This plate rides up and down the column and carries the swinging arm's hub. Datum: hub axis, y across, z up.

Behind it are four rail blocks, 34 wide, centred at y ±80, z ±60, each with M4 holes on 26 x 26. The hub housing's 84 mm spigot passes through from behind. Its flange takes M6 on a 100 circle: two at y ±50 for the housing, four at 45° for the gearhead. Also behind: balancer lug, M6 at y 70 and 90, z 2.5; cable bracket, M5 at y 17 and 35, z -77. In front: switch plates, M4 at (±98, -36) and (±106, -76). On top: M4 for cable clips at y -80 and 62.

A cam of radius 92 turns 3 mm in front. Stop and shock absorber meet the lower edge 88 below the hub. Peak torque is 340 N m. 200 a year.

Hub bore and block faces must be true to each other, so I laser-cut the outline from 6061 plate and mill faces, bore and holes.

The plate is 230 x 176 x 15. Its lower edge falls where the stop meets it. The torque can't be taken along the rails, so the blocks push sideways: 340/0.12/2 = 1.4 kN each.

A ridge 1 high and 3 wide runs down the back. The two blocks at y = -80 are pressed against it and so line up; the other two find their place on their own rail.

With a cam 3 mm in front, no screw head may stand proud. All the through screws are sunk: M4 by 7.5, M5 by 6, M6 by 6.5 or 7. An M4 x 12 then reaches 4.5 into a block. The bore has a 0.5 lead-in for the housing. The sides are waisted to 200 between the blocks.

The part in build123d (millimetres):

```python
"""Slide plate."""

import math
from build123d import *

def grid(first, second):
    return [(a, b) for a in first for b in second]


def both(size):
    return (-size, size)


def polar(radius, angle):
    return (radius * math.cos(math.radians(angle)), radius * math.sin(math.radians(angle)))


def circle(diameter, count, start=0):
    return [polar(diameter / 2, start + 360 * k / count) for k in range(count)]


PITCH = {3: 0.5, 4: 0.7, 5: 0.8, 6: 1, 8: 1.25, 10: 1.5, 12: 1.75}
CLEARANCE = {3: 3.4, 4: 4.5, 5: 5.5, 6: 6.6, 8: 9, 10: 11, 12: 13.5}
COUNTERBORE = {3: 6, 4: 8, 5: 10, 6: 11, 8: 15}
LEAD_IN = 0.5
GUIDE_H, GUIDE_HOLES = 28, grid(both(13), both(13))
GUIDE_W, RIDGE_W, RIDGE_H = 34, 3, 1  # the guides of one side are pressed against a ridge
LIFT_RAIL_Y = 80
SLIDE_T, SLIDE_W, SLIDE_H, SLIDE_WAIST = 15, 230, 176, 200
LIFT_GUIDES = grid(both(LIFT_RAIL_Y), both(60))
STOP_BOLT_AT = (GUIDE_H + SLIDE_T / 2, -9)
HOUSING_D = 84
SWING_MOTOR = dict(frame=80, length=125, cap=28, pilot=70, bolts=90, m=6, shaft=19, key=6)  # 750 W servo with brake, 80 flange
SWING_GEAR = dict(frame=90, body=80, length=125, pilot=80, bolts=100, m=6, shaft=22, shoulder=8, reach=44, key=0, motor=SWING_MOTOR)
HOUSING_SCREWS = circle(SWING_GEAR["bolts"], 2)
TAB_SCREWS = [(98, -36), (106, -76)]
SLIDE_CLIPS = [(STOP_BOLT_AT[0], y) for y in (-80, 62)]
LUG_SCREWS = grid((70, 90), (2.5,))
CHAIN_ARM_SCREWS = grid((17, 35), (-77,))
XP = (1, 0, 0)
XN = (-1, 0, 0)
DOWN = (0, 0, -1)
FROM_BASE = (Align.CENTER, Align.CENTER, Align.MIN)
CUT = Mode.SUBTRACT


def on_x(x, spots):
    return [(x, a, b) for a, b in spots]


def about(centres, spots):
    """The pattern spots, repeated at each of the centres."""
    return [(u + a, v + b) for u, v in centres for a, b in spots]


def facing(point, way):
    return Plane(point, z_dir=way).location


def block(xs, ys, zs, mode=Mode.ADD):
    with Locations((sum(xs) / 2, sum(ys) / 2, sum(zs) / 2)):
        Box(abs(xs[1] - xs[0]), abs(ys[1] - ys[0]), abs(zs[1] - zs[0]), mode=mode)


def boss(points, way, diameter, length, mode=Mode.ADD):
    with Locations(*[facing(p, way) for p in points]):
        Cylinder(diameter / 2, length, align=FROM_BASE, mode=mode)


def drill(points, way, diameter, depth):
    boss(points, way, diameter, depth, CUT)


def tap(points, way, m, depth, blind=False):
    """A thread at its major diameter; a blind one has its tap drill two pitches deeper."""
    drill(points, way, m, depth)
    if blind:
        drill(points, way, round(m - PITCH[m], 1), depth + 2 * PITCH[m])


def counterbore(points, way, m, depth, sink):
    drill(points, way, CLEARANCE[m], depth)
    drill(points, way, COUNTERBORE[m], sink)


def lead_in(points, way, diameter):
    with Locations(*[facing(p, way) for p in points]):
        Cone(diameter / 2 + LEAD_IN, diameter / 2, LEAD_IN, align=FROM_BASE, mode=CUT)


TAB_TAPS = [(s * y, z) for s in both(1) for y, z in TAB_SCREWS]

ridge = GUIDE_W / 2 - LIFT_RAIL_Y
with BuildPart() as plate:
    with BuildSketch(Plane.YZ):
        RectangleRounded(SLIDE_W, SLIDE_H, 5)
        with Locations(*grid(both(SLIDE_WAIST / 2 + 150), (0,))):
            Circle(150, mode=CUT)
    extrude(amount=SLIDE_T)
    block((-RIDGE_H, 0), (ridge, ridge + RIDGE_W), both(SLIDE_H / 2))
    drill([(0, 0, 0)], XP, HOUSING_D, SLIDE_T)
    lead_in([(0, 0, 0)], XP, HOUSING_D)
    counterbore(on_x(SLIDE_T, about(LIFT_GUIDES, GUIDE_HOLES)), XN, 4, SLIDE_T, 7.5)
    counterbore(on_x(SLIDE_T, CHAIN_ARM_SCREWS), XN, 5, SLIDE_T, 6)
    counterbore(on_x(SLIDE_T, HOUSING_SCREWS + circle(SWING_GEAR["bolts"], 4, 45)), XN, 6, SLIDE_T, 7)
    counterbore(on_x(SLIDE_T, LUG_SCREWS), XN, 6, SLIDE_T, 6.5)
    tap(on_x(SLIDE_T, TAB_TAPS), XN, 4, SLIDE_T)
    tap([(x - GUIDE_H, y, SLIDE_H / 2) for x, y in SLIDE_CLIPS], DOWN, 4, 7.5, blind=True)

result = plate.part
```
